Background: the disc diodes of a welding rectifier work only under high, even pressure. One of these parts at each end of the stack spreads the force of four bolts onto the middle.

- Force: 22 kN in all, from four M8 bolts on a 48 mm square, kept up by spring washers of 18 mm diameter.
- It presses on an insulating disc of 40 mm diameter and 2 mm thickness, which must stay centred.
- Under the disc lies a live copper face; this part must not touch it.
- From that copper face to the earthed case wall there is 33 mm, which must also hold the washers (2.4 mm) and the bolt heads (8 mm).
- Warm surroundings with some condensation.
- Two per transformer: 400 a year.

The bolts pull at the corners and the load sits in the middle, so this is a plate in bending. Across its middle, half the force acts at 24 mm and the disc's half pushes back at 8.5 mm: 11,000 × 15.5 = 171 N m. On a section of 66 x 11.5 mm that is 117 MPa, which C45 steel carries easily. Aluminium would bend about three times as far and press less evenly.

It is laser-cut from 12 mm plate, 66 mm square, so that the 18 mm washers sit fully on it. It is zinc-plated against condensation. The bolt holes are 8.6 mm.

A milled seat, 40.3 mm across and 0.5 mm deep, keeps the disc centred. The other 1.5 mm of the disc stands out and holds the steel off the live copper.

With washers and heads, the stack ends about 24 mm from the copper, well inside the 33 mm.

The model, in CadQuery:

```python
"""Pressure plate."""

import cadquery as cq

PAD = 66
PAD_BOLTS = 48
PAD_DISC = 40
PAD_SUNK = 0.5
PAD_PLATE = 12

result = (
    cq.Workplane("XY")
    .box(PAD, PAD, PAD_PLATE, centered=(True, True, False))
    .edges("|Z")
    .fillet(3)
    # rectifier bolts
    .faces(">Z")
    .workplane()
    .rarray(PAD_BOLTS, PAD_BOLTS, 2, 2)
    .hole(8.6)
    # seat of the pad
    .faces("<Z")
    .workplane()
    .hole(PAD_DISC + 0.3, PAD_SUNK)
)
```
